We need a boot to close the back of an RJ45 plug and lead out its 3.8 mm cable. Take lengths in mm from the plug's front face and heights from the cable's axis.

The plug body ends at 20.7. Its cavity there is 9.2 wide and 5.1 high, narrows by 0.5° a side, and is free back from 13.6. Each side wall has a window from 13.6 to 15.3, 3.3 high. A bar 3.5 wide swings up from the floor to clamp the cable, between 14.7 and 19.7. The roof, at +3.62, has a notch 4 wide from 17 to the rear.

The latch's tip, 3.25 wide, ends at 19.3 with its underside at +7.9. When pressed it swings down through the notch, almost to the cable, and back to 19.7. Cords of 3.5 mm or more must not hook under it when the plug is drawn backwards.

The boot takes no cable pull. It may reach 32.5 and must be V-0. One million a year.

Two arms, 1.0 mm thick and 3 mm high, snap into the side windows. Their barbs overlap the wall by 0.45 mm, which strains the polycarbonate about 2.2 % once, at assembly. The arms bend inward, which stretches their outer faces, and a sharp outer corner at the root would raise the strain there, so an arm might crack. The boot's front face is therefore set back 0.3 mm outside the arms, over its full height, and each outer corner is rounded to 0.3 mm in that step, clear of the plug's wall. The inner corners are rounded to 0.3 mm too. The steps leave a 0.1 mm gap a side into the cavity; above and below the cavity the face still stops against the plug.

Between them a collar reaches forward as two cheeks, 3.8 mm apart. They leave the clamping bar 0.15 mm a side and are open above for the latch's tip.

Against hooking, a ramp rises from the tail's end to 8.5 mm above the axis, 0.6 mm over the tip's underside and 1.2 mm behind it, so a cord slides across the gap. The ramp's foot starts at 20.3 and stands in the roof's notch, so the boot cannot seat upside down.

The bore is 4.0 mm, to slide on the cable. The tail is 8.2 mm long, with three pairs of 0.4 mm slots above and below two 2.2 mm spines, so it gives a little. It is too short to hold the cable to a bend radius.

It is moulded in V-0 polycarbonate. Slots, cheeks, barbs, steps and ramp lie along the mould's pull, and a pin from the rear forms the bore.

CAD program (FreeCAD, mm):

```python
"""Boot."""

import FreeCAD as App
import Part
from FreeCAD import Vector
from math import cos, radians, sin, tan

DRAFT = 0.5
PLAY, SIDE_PLAY = 0.15, 0.1  # round the pieces inside a plug
PLUG_W = 11.68
TAIL_W = 3.25
PLUG_L = 20.7
CAVITY_W = 9.2
CAVITY_R = 0.3
REAR_CAVITY_Y = 13.6
REAR_CAVITY_H = 5.1
BOOT_L, BOOT_W, NECK_L, NECK_W, END_W = 8.2, 9.9, 3.1, 9.5, 6.3
BOOT_H, BOOT_R, END_H, END_R, BOOT_BORE, BELL, SPINE_H = 6.8, 2.2, 6.4, 2.8, 4, 0.3, 2.2
FLEX_SLOTS, FLEX_Y, FLEX_PITCH, FLEX_W = 3, 24.6, 1.5, 0.4
COLLAR_W, RECESS_END, RECESS_W, RECESS_R = 5.9, 20.3, 3.8, 1
ARM_T, ARM_H, CATCH, CATCH_L, CATCH_LAND = 1, 3, 0.5, 1.4, 0.3
ARM_ROOT_R = 0.3  # at the outer corner of each arm's root, in a step of the same depth
GUARD_Z, GUARD_R = 9, 0.5  # a ramp on the boot's back lifts other cords over the latch's tip
COLLAR_Y, COLLAR_H, ARM_X = REAR_CAVITY_Y + PLAY, REAR_CAVITY_H - 2 * PLAY, CAVITY_W / 2 - SIDE_PLAY

ORIGIN = Vector(0, 0, 0)


def prism(points, direction):
    """The closed outline through the points, extruded along direction."""
    return Part.Face(Part.makePolygon(points + points[:1])).extrude(direction)


def edge_at(shape, x, y, z):
    """The edge whose middle is nearest to the point."""
    point = Vector(x, y, z)
    return min(shape.Edges, key=lambda edge: edge.CenterOfMass.distanceToPoint(point))


def section(y, width, height, radius):
    """A rectangle with rounded corners, square to the cable at y."""
    arcs = []
    for side, up, start in ((1, 1, 0), (-1, 1, 90), (-1, -1, 180), (1, -1, 270)):
        centre = Vector(side * (width / 2 - radius), y, up * (height / 2 - radius))
        arcs.append([
            centre + Vector(radius * cos(radians(a)), 0, radius * sin(radians(a)))
            for a in (start, start + 45, start + 90)
        ])
    edges = []
    for arc, following in zip(arcs, arcs[1:] + arcs[:1]):
        edges.append(Part.Arc(*arc).toShape())
        edges.append(Part.LineSegment(arc[2], following[0]).toShape())
    return Part.Wire(edges)


def boot_bore():
    """A sliding fit on the jacket, with a bell mouth where the cable leaves."""
    rear = PLUG_L + BOOT_L
    length = rear - COLLAR_Y
    bore = Part.makeCone(
        BOOT_BORE / 2,
        BOOT_BORE / 2 + length * tan(radians(DRAFT)),
        length,
        Vector(0, COLLAR_Y, 0),
        Vector(0, 1, 0),
    )
    bell = Part.makeCone(
        BOOT_BORE / 2 + BELL, BOOT_BORE / 2, 3 * BELL, Vector(0, rear, 0), Vector(0, -1, 0)
    )
    return bore.fuse(bell)


def guard():
    """The ramp behind the latch's tip. Its foot stands in the housing's notch, so the boot goes in one way up only."""
    front, rear = RECESS_END, PLUG_L + BOOT_L
    lean = GUARD_Z * tan(radians(DRAFT))
    ramp = prism(
        [
            Vector(-TAIL_W / 2, front, 0),
            Vector(-TAIL_W / 2, rear, 0),
            Vector(-TAIL_W / 2, rear, END_H / 2 - GUARD_R),
            Vector(-TAIL_W / 2, front + lean, GUARD_Z),
        ],
        Vector(TAIL_W, 0, 0),
    )
    ramp = ramp.makeFillet(GUARD_R, [edge_at(ramp, 0, front + lean, GUARD_Z)])
    drafted = prism(
        [
            Vector(-TAIL_W / 2, rear, 0),
            Vector(TAIL_W / 2, rear, 0),
            Vector(TAIL_W / 2 - lean, rear, GUARD_Z),
            Vector(-TAIL_W / 2 + lean, rear, GUARD_Z),
        ],
        Vector(0, front - rear, 0),
    )
    return ramp.common(drafted)


# Tapered tail with its guard, slotted above and below two spines; it gives a little, and the bell mouth leads the bend
sections = [
    section(PLUG_L + y, width, height, radius)
    for y, width, height, radius in (
        (0, BOOT_W, BOOT_H, BOOT_R),
        (NECK_L, NECK_W, BOOT_H, BOOT_R),
        (BOOT_L, END_W, END_H, END_R),
    )
]
boot = Part.makeLoft(sections, True, True).fuse(guard()).removeSplitter()
flare = GUARD_Z * tan(radians(DRAFT))
for k in range(FLEX_SLOTS):
    y = FLEX_Y + k * FLEX_PITCH
    slot = prism(
        [
            Vector(-PLUG_W / 2, y - FLEX_W / 2, SPINE_H / 2),
            Vector(-PLUG_W / 2, y + FLEX_W / 2, SPINE_H / 2),
            Vector(-PLUG_W / 2, y + FLEX_W / 2 + flare, SPINE_H / 2 + GUARD_Z),
            Vector(-PLUG_W / 2, y - FLEX_W / 2 - flare, SPINE_H / 2 + GUARD_Z),
        ],
        Vector(PLUG_W, 0, 0),
    )
    boot = boot.cut(slot).cut(slot.mirror(ORIGIN, Vector(0, 0, 1)))

# Collar: two cheeks beside the cable, open above for the latch's tip and below for the crimp bar
collar = Part.makeBox(
    COLLAR_W, PLUG_L - COLLAR_Y, COLLAR_H, Vector(-COLLAR_W / 2, COLLAR_Y, -COLLAR_H / 2)
)
collar = collar.makeFillet(
    CAVITY_R,
    [
        edge_at(collar, x, (COLLAR_Y + PLUG_L) / 2, z)
        for x in (-COLLAR_W / 2, COLLAR_W / 2)
        for z in (-COLLAR_H / 2, COLLAR_H / 2)
    ],
)
recess = Part.makeBox(RECESS_W, RECESS_END, COLLAR_H, Vector(-RECESS_W / 2, 0, -COLLAR_H / 2))
recess = recess.makeFillet(
    RECESS_R, [edge_at(recess, x, RECESS_END, 0) for x in (-RECESS_W / 2, RECESS_W / 2)]
)
boot = boot.fuse(collar).cut(recess)

# Two snap arms, rounded at both corners of each root. They bend inward, which stretches the outer corner;
# its radius is sunk in a step in the front face, clear of the plug's wall
step = Part.makeBox(
    PLUG_W, 2 * ARM_ROOT_R, BOOT_H, Vector(ARM_X, PLUG_L - ARM_ROOT_R, -BOOT_H / 2)
)
step = step.makeFillet(ARM_ROOT_R, [edge_at(step, ARM_X, PLUG_L + ARM_ROOT_R, 0)])
boot = boot.cut(step).cut(step.mirror(ORIGIN, Vector(1, 0, 0)))
arm = prism(
    [
        Vector(x, y, -ARM_H / 2)
        for x, y in (
            (ARM_X - ARM_T, PLUG_L),
            (ARM_X - ARM_T, COLLAR_Y),
            (ARM_X - SIDE_PLAY, COLLAR_Y),
            (ARM_X + CATCH, COLLAR_Y + CATCH_L - CATCH_LAND),
            (ARM_X + CATCH, COLLAR_Y + CATCH_L),
            (ARM_X, COLLAR_Y + CATCH_L),
            (ARM_X, PLUG_L),
        )
    ],
    Vector(0, 0, ARM_H),
)
boot = boot.fuse(arm).fuse(arm.mirror(ORIGIN, Vector(1, 0, 0)))
boot = boot.makeFillet(
    CAVITY_R, [edge_at(boot, x, PLUG_L, 0) for x in (ARM_X - ARM_T, ARM_T - ARM_X)]
)
boot = boot.cut(boot_bore()).removeSplitter()

result = boot
Part.show(result)
```
